In the neck of a desktop robot head, a bearing must be held above the servo that turns it, and this part spans that servo. Heights count from the top of the printed housing, positions from the turning axis, with y to the back. The bearing's outer ring is 34.925 mm across and 4.762 mm high, with its underside at 7.43 mm; a separate cap takes its upper 1.86 mm and must clamp it, with four M2.5 screws on a 42.6 mm circle at 45°. A 28 mm hub turns inside, from 6.55 mm up. The servo reaches 12 mm behind the axis and runs out to the front; it is 35.6 mm wide up to 3.25 mm, and 24 mm wide up to 6.25 mm. The housing offers M4 threads at x ±24.3, y -24.5 and -5.7, and at x ±7.5, y 24.5. A three-wire lead rises at x 23, y -15. Tipping reaches 8.4 N m, at 10 to 35 °C; ten are made a year.

A bearing seat under 8.4 N m of tipping must stay round, and a print would creep. I mill the bridge from 6061 in two set-ups. Boss, ledge and seat come from the first, so they share one axis. Over 30 K the seat grows only 12 × 10⁻⁶ × 30 × 34.9 = 0.013 mm more than the steel ring.

- **Seat:** 34.935 mm, 2.85 mm deep. With the cap's 1.86 mm that is 0.05 mm less than the ring, so the cap grips the ring before it meets the bridge.
- **Ledge:** it reaches in to 31.8 mm all round and clears the hub by 1.9 mm. Over the servo's cover only 0.88 mm of height is left for it, its thinnest place.
- **Boss:** a 41 mm square with rounded corners, which hold the cap's threads while the sides stay narrow.
- **Underside:** two stepped rooms clear the servo by 0.3 mm or more, with corners a cutter can reach. A side notch passes the lead.
- **Feet:** 3 mm thick, on all six M4 screws.

The part in CadQuery (millimetres):

```python
"""Bearing bridge. Spans the yaw servo and carries the bearing's outer ring on a ledge all round."""

import math
import cadquery as cq

LEAD = 0.3  # lead-in chamfer
CLEAR = {2: 2.4, 2.5: 2.9, 3: 3.4, 4: 4.5}  # clearance holes, by screw size
SEAT_PLAY = 0.01  # H7 seat in metal
NIP = 0.05  # a seat or journal is so much shorter than its ring as measured, so that the screws clamp the ring
MX28_WIDTH, MX28_DEPTH, MX28_CORE, MX28_SEAT, MX28_SOCKET = 35.6, 35.5, 24, 14.75, -15
YAW_BEARING = (25.4, 34.925, 4.762)  # four-point contact, 1 x 1 3/8 x 3/16 inch: one row takes weight and tipping moment
CAGE_D = 64
CAGE_Y = -11.5
CAGE_TOP = 58
CAGE_BACK = 29.5  # of the block behind the yaw servo
YAW_Z = 46.5
BRIDGE_X, BRIDGE_YS, BRIDGE_T, BRIDGE_ROUND = 24.3, (-24.5, -5.7), 3, 5
BRIDGE_HEEL, BRIDGE_REAR = (7.5, 24.5), 13.5  # the two screws behind the bearing, and the end of the room for the servo
HOUSING_W, HOUSING_ROUND, HOUSING_BORE = 41, 9.5, 31.8  # of the bridge's boss and the cap; ledge and lip reach in to this bore
CAP_T, CAP_LIP, CAP_CIRCLE = 2.66, 0.8, 42.6
MILL_ROUND = 3.5  # inside corners of the bridge
LEAD_WAY = (24, 5.3)  # reach and half width of the way by which the roll servo's front lead rises
NECK_FOOT_Z = 71.4
DISC_T = 1.21
YAW_BEARING_Z = NECK_FOOT_Z - DISC_T - YAW_BEARING[2]
HUB_Z = YAW_Z + MX28_DEPTH / 2 + LEAD  # underside of the hub's lip and of the bridge's ledge
CAP_Z = YAW_BEARING_Z + YAW_BEARING[2] + CAP_LIP - CAP_T

BRIDGE_SCREWS = [(s * BRIDGE_X, y) for s in (-1, 1) for y in BRIDGE_YS]
HEEL_SCREWS = [(s * BRIDGE_HEEL[0], BRIDGE_HEEL[1]) for s in (-1, 1)]
BRIDGE_H, BRIDGE_LEDGE, BRIDGE_SEAT = CAP_Z - NIP - CAGE_TOP, YAW_BEARING_Z - CAGE_TOP, YAW_BEARING[1] + SEAT_PLAY
BRIDGE_ROOMS = ((MX28_WIDTH / 2 + LEAD, 2 * MILL_ROUND, YAW_Z + MX28_SEAT + LEAD - CAGE_TOP),  # half width, corner and height, for the servo's flange
                (MX28_CORE / 2 + LEAD, MILL_ROUND, HUB_Z - CAGE_TOP))  # and for its cover
BRIDGE_WAY_X = LEAD_WAY[0] + 0.5  # leaves 0.5 between the lead and the metal


def bridge_plate():
    """The feet follow the cage's rim, and the heel tapers to its back."""
    r = CAGE_D / 2 - 0.6
    x, y = r * math.cos(math.radians(30)), CAGE_Y + r * math.sin(math.radians(30))
    front = BRIDGE_YS[0] - BRIDGE_ROUND
    band = (
        cq.Workplane("XY")
        .box(2 * CAGE_D, y - front, BRIDGE_T, centered=(True, False, False))
        .translate((0, front, 0))
    )
    feet = (
        cq.Workplane("XY")
        .center(0, CAGE_Y)
        .circle(r)
        .extrude(BRIDGE_T)
        .intersect(band)
        .edges("|Z").edges("<Y")
        .fillet(BRIDGE_ROUND)
    )
    back = MX28_CORE / 2 + LEAD
    heel = (
        cq.Workplane("XY")
        .polyline([(x, y), (back, CAGE_BACK), (-back, CAGE_BACK), (-x, y)])
        .close()
        .extrude(BRIDGE_T)
        .edges("|Z").edges(">Y")
        .fillet(BRIDGE_ROUND)
    )
    return feet.union(heel)


housing = (
    cq.Workplane("XY")
    .box(HOUSING_W, HOUSING_W, BRIDGE_H, centered=(True, True, False))
    .edges("|Z")
    .fillet(HOUSING_ROUND)
)
part = bridge_plate().union(housing)

for half, corner, height in BRIDGE_ROOMS:
    room = (
        cq.Workplane("XY")
        .box(2 * half, CAGE_D + BRIDGE_REAR, height, centered=(True, False, False))
        .edges("|Z").edges(">Y")
        .fillet(corner)
        .translate((0, -CAGE_D, 0))
    )
    part = part.cut(room)

lead_way = (
    cq.Workplane("XY")
    .box(BRIDGE_WAY_X, 2 * LEAD_WAY[1], BRIDGE_ROOMS[0][2], centered=(False, True, False))
    .edges("|Z").edges(">X")
    .fillet(MILL_ROUND)
    .translate((0, MX28_SOCKET, 0))
)

# bore, ledge and seat with its lead-in chamfer
seat = (
    cq.Workplane("XZ")
    .polyline([
        (0, 0),
        (HOUSING_BORE / 2, 0),
        (HOUSING_BORE / 2, BRIDGE_LEDGE),
        (BRIDGE_SEAT / 2, BRIDGE_LEDGE),
        (BRIDGE_SEAT / 2, BRIDGE_H - LEAD),
        (BRIDGE_SEAT / 2 + LEAD, BRIDGE_H),
        (0, BRIDGE_H),
    ])
    .close()
    .revolve(360, (0, 0, 0), (0, 1, 0))
)

screws = (
    cq.Workplane("XY")
    .pushPoints(BRIDGE_SCREWS + HEEL_SCREWS)
    .circle(CLEAR[4] / 2)
    .extrude(BRIDGE_T)
)
cap_screws = (
    cq.Workplane("XY")
    .polarArray(CAP_CIRCLE / 2, 45, 360, 4)
    .circle(2.5 / 2)
    .extrude(BRIDGE_H)
)

result = part.cut(lead_way).cut(seat).cut(screws).cut(cap_screws)
```
